Body of an air-driven locating pin unit for welding fixtures. Two rods rise 40 mm through it. Sizes in mm from the centre of its underside.

1. Rods at x ±15: 16 thick above, 12 below. Each has a bush 18 x 12, a scraper 24 x 5 where it leaves, and a gland from below (19, then 17 across) with a 20 mm circlip.
2. An oval tube, bore 54.5 x 29.5, end wall 2.05, is clamped below by M4 screws on 54 x 36. A 1.2 mm O-ring inside its coned end seals it. 6 bar.
3. Bracket, front or back: M6 on 30 x 32 around z 55, dowels 6 at x ±15; pad edge at z 82.
4. A cross pin with 8 mm ends travels from z 26.5 to 66.5.
5. At either end: G1/8 air, and a sensor (M5 at y −15, z 69 and y 15, z 23.5 at the +x end; at the −x end y changes sign) or a cover (M4, 20 apart, z 37).
6. Room 75 x 55 x 100. 1,000 a year.
7. Rating plate 60 x 18, sunk in the back, its middle at z 11: rivets 2.5 at x −23, z 17 and x 23, z 5.

Two rod ways must line up, so I mill the body from 6061-T6 and bore the bush's seat and the 17 mm way for the gland from the top in one set-up. The block is 68 x 50 x 92 mm, and 93 mm high with the spigot underneath.

The rod bush sits directly under the scraper, which keeps the rod's overhang short. The mounting faces are 42 mm apart; that leaves 1.1 mm between the point of an M6 hole and the 17 mm rod way. Above them the top plate overhangs by 4 mm and rests on the bracket's pad.

A slot of 10 x 52 mm gives the cross pin's ends 1 mm at each side and 2 mm at each end of travel. Both ends of the body are alike, so that sensor and cover can change places. The air ports lie 10 mm off the middle, clear of the glands.

Underneath, a 1.2 mm groove centres the tube and holds its flats in. The tube's O-ring lies round the foot of a 1 mm spigot.

The part in FreeCAD (millimetres):

```python
"""Housing."""

import math

import FreeCAD as App
import Part
from FreeCAD import Vector

M4 = dict(d=4, pitch=0.7, drill=3.3, mouth=4.5, clear=4.5)
M5 = dict(d=5, pitch=0.8, drill=4.2, mouth=5.8, clear=5.5)
M6 = dict(d=6, pitch=1, drill=5, mouth=6.6, clear=6.6)
G18 = dict(d=9.728, pitch=0.907, drill=8.8, mouth=10.2, clear=None)  # G1/8 air port, ISO 228
# tapped holes: thread, depth, drilled
DRILL_POINT = 140
EDGE = 0.3  # edge break
LEAD_IN = 0.5  # chamfer at the mouth of a seat
ROD_PITCH = 30
ROD_X = (-ROD_PITCH / 2, ROD_PITCH / 2)
TUBE_L = 59
TUBE_W = 34
TUBE_WALL = 2.25
BORE_L, BORE_W = TUBE_L - 2 * TUBE_WALL, TUBE_W - 2 * TUBE_WALL
TUBE_SUNK, TUBE_PLAY = 1.2, 0.05  # each end stands in a groove that centres it and holds its flats in against the pressure
REGISTER_WALL = 2.05
SPIGOT_H = 1
SPIGOT_PLAY = 0.15
TIE_PITCH_X = 54
TIE_PITCH_Y = 36
TIE_AT = [(sx * TIE_PITCH_X / 2, sy * TIE_PITCH_Y / 2) for sx, sy in ((-1, -1), (1, -1), (1, 1), (-1, 1))]
HOUSING_L, HOUSING_W, HOUSING_H = 68, 50, 92
TOP_PLATE_T, BLOCK_H = 10, 27
FACE_W = 42  # across the mounting faces
NECK_L, NECK_H = 60, 40
NECK_TOP = HOUSING_H - TOP_PLATE_T
NECK_Z = NECK_TOP - NECK_H
MOUNT_PITCH_X, MOUNT_PITCH_Z, DOWEL_Z = 30, 32, HOUSING_H - 37  # fixture face: 4 x M6 on 30 x 32, 2 x 6 H7
MOUNT_HOLE = (M6, 9, 10.5)
DOWEL_D, DOWEL_DEPTH, DOWEL_DRILL, DOWEL_DRILLED = 6, 9, 5.8, 10  # depth
CROSS_HOLE_D, CROSS_HOLE_Z = 8.5, 36  # vents the room round the cross pin
WINDOW_W, WINDOW_H, WINDOW_Z, WINDOW_R = 13, 54, 46.5, 2
WING_W, WING_H, WING_Z, WING_R = 30, 20, 37, 3
WINDOW_FLOOR = 28  # from the axis
SLOT_W, SLOT_H = 10, 52  # joins the two windows, and leaves a ledge all round for the cover
COVER_SCREW_PITCH, COVER_HOLE = 20, (M4, 7.6, 8.7)
ADAPTER_SCREWS = ((-15, 69), (15, 23.5))  # y and z on the sensor side; the cover side is the same, turned round
ADAPTER_HOLES = ((M5, 8.3, 9.5), (M5, 12.3, 13.5))
PORT_Y, PORT_Z = -10, 7.5  # on the sensor side
PORT = (G18, 8.8, 10.2)  # flat-bottomed
AIR_D, AIR_X, AIR_Y = 3.5, 6, -12.2  # passage from the port past the seal carrier
AIR_OVERRUN = 2
TIE_HOLE = (M4, 11.2, 12.5)
RECESS_W, RECESS_H, RECESS_DEPTH, RECESS_R = 62.5, 22, 3, 3  # for the rating plate
PLATE_Z = 11
RIVET_AT = ((-23, 6), (23, -6))  # from the middle of the plate
RIVET_D = 2.5
RIVET_DRILLED = 5.8
ROD_BUSH = dict(bore=16, od=18, length=12)
SCRAPER_D, SCRAPER_H = 24, 5  # cartridge in an H7 seat
SCRAPER_Z = HOUSING_H - SCRAPER_H
ROD_BUSH_Z = SCRAPER_Z - ROD_BUSH["length"]
ROD_WAY_D = 17  # H7, bored in line with the rod bush's seat; it centres the seal carrier's nose
CLIP_BORE, CLIP_GROOVE_D, CLIP_GROOVE_W, CLIP_EDGE, CLIP_T = 20, 21, 1.1, 1.5, 1  # DIN 472 20 x 1
CLIP_Z = CLIP_EDGE - SPIGOT_H
CARRIER_SEAT_D = 19
CARRIER_H = 8.5
CARRIER_Z = CLIP_Z + CLIP_T
CARRIER_SEAT_TOP = CARRIER_Z + CARRIER_H + 0.1
X, Y, Z = Vector(1, 0, 0), Vector(0, 1, 0), Vector(0, 0, 1)


def point_length(d, angle=DRILL_POINT):
    return d / 2 / math.tan(math.radians(angle / 2))


def turned(*profile):
    """A solid of revolution about z, from (radius, z) corners."""
    points = [Vector(r, 0, z) for r, z in profile]
    return Part.Face(Part.makePolygon(points + points[:1])).revolve(Vector(), Z, 360)


def drilled_hole(d, depth, mouth=None):
    """The room of a blind hole below z = 0, with its chamfer and its drill point."""
    rim = [(mouth / 2, 0), (d / 2, (d - mouth) / 2)] if mouth else [(d / 2, 0)]
    return turned((0, 0), *rim, (d / 2, -depth), (0, -depth - point_length(d)))


def tapped_hole(hole, flat=False):
    """The room of a blind thread below z = 0: chamfer, thread, core hole."""
    thread, depth, drilled = hole
    d, drill, mouth = thread["d"], thread["drill"], thread["mouth"]
    return turned((0, 0), (mouth / 2, 0), (d / 2, (d - mouth) / 2), (d / 2, -depth), (drill / 2, -depth),
                  (drill / 2, -drilled), (0, -drilled - (0 if flat else point_length(drill))))


def centred_box(length, width, z, top):
    return Part.makeBox(length, width, top - z, Vector(-length / 2, -width / 2, z))


def rounded_box(length, width, height, radius):
    """A box on z = 0 with rounded upright edges."""
    box = centred_box(length, width, 0, height)
    return box.makeFillet(radius, [e for e in box.Edges if e.BoundBox.ZLength > height / 2])


def slot(length, width):
    """A face with round ends, along x."""
    x, r = (length - width) / 2, width / 2
    outline = [
        Part.LineSegment(Vector(-x, -r, 0), Vector(x, -r, 0)),
        Part.Arc(Vector(x, -r, 0), Vector(x + r, 0, 0), Vector(x, r, 0)),
        Part.LineSegment(Vector(x, r, 0), Vector(-x, r, 0)),
        Part.Arc(Vector(-x, r, 0), Vector(-x - r, 0, 0), Vector(-x, -r, 0)),
    ]
    return Part.Face(Part.Wire([line.toShape() for line in outline]))


def oval_sweep(*profile):
    """A ring round the tube's bore, from (inset, z) corners."""
    x = (BORE_L - BORE_W) / 2
    points = [Vector(x, BORE_W / 2 - inset, z) for inset, z in profile]
    section = Part.Face(Part.makePolygon(points + points[:1]))
    straight = section.extrude(Vector(-2 * x, 0, 0))
    bend = section.revolve(Vector(x, 0, 0), Vector(0, 0, -1), 180)
    half = straight.fuse(bend)
    return half.fuse(half.rotated(Vector(), Z, 180)).removeSplitter()


def tube_groove():
    """The room of one tube end below z = 0, with the lead-ins of its rim and of the spigot."""
    rim = -REGISTER_WALL - TUBE_PLAY
    return oval_sweep((rim - EDGE, 0), (rim, -EDGE), (rim, -TUBE_SUNK), (SPIGOT_PLAY, -TUBE_SUNK), (SPIGOT_PLAY, SPIGOT_H - EDGE),
                      (SPIGOT_PLAY + EDGE, SPIGOT_H), (rim - EDGE, SPIGOT_H))


def narrow_face(side, x, across=0, height=0):
    """A placement that looks out of the sensor side (1) or the cover side (-1); its own y is the height."""
    return App.Placement(Vector(side * x, side * across, height),
                         App.Rotation(Vector(0, side, 0), Z, Vector(side, 0, 0), "ZXY"))


def broad_face(side, y, across=0, height=0):
    """A placement that looks out of the back (1) or the front (-1); its own y is the height."""
    return App.Placement(Vector(-side * across, side * y, height),
                         App.Rotation(Vector(-side, 0, 0), Z, Vector(0, side, 0), "ZXY"))


def underside(x, y, z=0):
    """A placement that looks down."""
    return App.Placement(Vector(x, y, z), App.Rotation(X, 180))


def placed(shape, placement):
    return shape.transformed(placement.toMatrix())


def rod_bore():
    """One rod's way through the housing: scraper, rod bush, seal carrier and circlip."""
    way, seat, mouth, groove, groove_top = ROD_WAY_D / 2, CARRIER_SEAT_D / 2, CLIP_BORE / 2, CLIP_GROOVE_D / 2, CLIP_Z + CLIP_GROOVE_W
    bush = ROD_BUSH["od"] / 2
    return turned(
        (0, HOUSING_H), (SCRAPER_D / 2 + LEAD_IN, HOUSING_H), (SCRAPER_D / 2, HOUSING_H - LEAD_IN), (SCRAPER_D / 2, SCRAPER_Z),
        (bush + LEAD_IN, SCRAPER_Z), (bush, SCRAPER_Z - LEAD_IN), (bush, ROD_BUSH_Z),
        (way, ROD_BUSH_Z), (way, CARRIER_SEAT_TOP + EDGE), (way + EDGE, CARRIER_SEAT_TOP), (seat, CARRIER_SEAT_TOP),
        (seat, groove_top + EDGE), (seat + EDGE, groove_top), (groove, groove_top), (groove, CLIP_Z), (mouth, CLIP_Z),
        (mouth, EDGE - SPIGOT_H), (mouth + EDGE, -SPIGOT_H), (0, -SPIGOT_H))


def on_the_outside(edge):
    c = edge.CenterOfMass
    reach = (abs(c.x) - HOUSING_L / 2, abs(c.y) - HOUSING_W / 2)
    return max(reach) > -0.01


housing = centred_box(HOUSING_L, HOUSING_W, 0, BLOCK_H).multiFuse([
    centred_box(HOUSING_L, FACE_W, BLOCK_H, NECK_Z),  # mounting face between two locating shoulders
    centred_box(NECK_L, FACE_W, NECK_Z, NECK_TOP),
    centred_box(HOUSING_L, HOUSING_W, NECK_TOP, HOUSING_H),
]).removeSplitter()
housing = housing.makeChamfer(EDGE, [e for e in housing.Edges if on_the_outside(e)])

# spigot and groove for the tube
housing = housing.fuse(slot(BORE_L, BORE_W).extrude(Vector(0, 0, -SPIGOT_H))).removeSplitter()
cuts = [placed(tube_groove(), underside(0, 0))]
for x in ROD_X:
    cuts.append(rod_bore().translated(Vector(x, 0, 0)))
for x, y in TIE_AT:
    cuts.append(placed(tapped_hole(TIE_HOLE), underside(x, y)))

# the way of the cross pin and its ends
cross_way = slot(SLOT_H, SLOT_W).extrude(Vector(0, 0, 2 * HOUSING_L))
cuts.append(placed(cross_way, App.Placement(Vector(-HOUSING_L, 0, WINDOW_Z), App.Rotation(Y, 90))))

for side in (-1, 1):  # both narrow faces are alike, so that sensor and cover can change places
    window = placed(rounded_box(WINDOW_W, WINDOW_H, HOUSING_L, WINDOW_R), narrow_face(side, WINDOW_FLOOR, 0, WINDOW_Z))
    wing = placed(rounded_box(WING_W, WING_H, HOUSING_L, WING_R), narrow_face(side, WINDOW_FLOOR, 0, WING_Z))
    cuts.append(window.fuse(wing).removeSplitter())
    for y in (-COVER_SCREW_PITCH / 2, COVER_SCREW_PITCH / 2):
        cuts.append(placed(tapped_hole(COVER_HOLE), narrow_face(side, WINDOW_FLOOR, y, WING_Z)))
    for (y, z), hole, length in zip(ADAPTER_SCREWS, ADAPTER_HOLES, (NECK_L, HOUSING_L)):
        cuts.append(placed(tapped_hole(hole), narrow_face(side, length / 2, y, z)))
    cuts.append(placed(tapped_hole(PORT, flat=True), narrow_face(side, HOUSING_L / 2, PORT_Y, PORT_Z)))
    cuts.append(placed(drilled_hole(AIR_D, HOUSING_L / 2 - AIR_X + AIR_OVERRUN),
                       narrow_face(side, HOUSING_L / 2, AIR_Y, PORT_Z)))
    cuts.append(placed(drilled_hole(AIR_D, SPIGOT_H + PORT_Z + AIR_OVERRUN),
                       underside(side * AIR_X, side * AIR_Y, -SPIGOT_H)))

for side in (-1, 1):  # fixture faces
    for x in (-MOUNT_PITCH_X / 2, MOUNT_PITCH_X / 2):
        for z in (-MOUNT_PITCH_Z / 2, MOUNT_PITCH_Z / 2):
            cuts.append(placed(tapped_hole(MOUNT_HOLE), broad_face(side, FACE_W / 2, x, DOWEL_Z + z)))
        dowel_at = broad_face(side, FACE_W / 2, x, DOWEL_Z)
        cuts.append(placed(drilled_hole(DOWEL_DRILL, DOWEL_DRILLED, DOWEL_D + 2 * EDGE), dowel_at))
        cuts.append(placed(Part.makeCylinder(DOWEL_D / 2, DOWEL_DEPTH, Vector(0, 0, -DOWEL_DEPTH)), dowel_at))
    cross_hole = turned((0, 0), (CROSS_HOLE_D / 2 + EDGE, 0), (CROSS_HOLE_D / 2, -EDGE),
                        (CROSS_HOLE_D / 2, -FACE_W / 2), (0, -FACE_W / 2))
    cuts.append(placed(cross_hole, broad_face(side, FACE_W / 2, 0, CROSS_HOLE_Z)))

plate_seat = HOUSING_W / 2 - RECESS_DEPTH
# open at the underside
cuts.append(placed(rounded_box(RECESS_W, 2 * RECESS_H, RECESS_DEPTH, RECESS_R), broad_face(1, plate_seat)))
for x, z in RIVET_AT:
    cuts.append(placed(drilled_hole(RIVET_D, RIVET_DRILLED), broad_face(1, plate_seat, -x, PLATE_Z + z)))

for room in cuts:
    housing = housing.cut(room)

result = housing.removeSplitter()
Part.show(result)
```
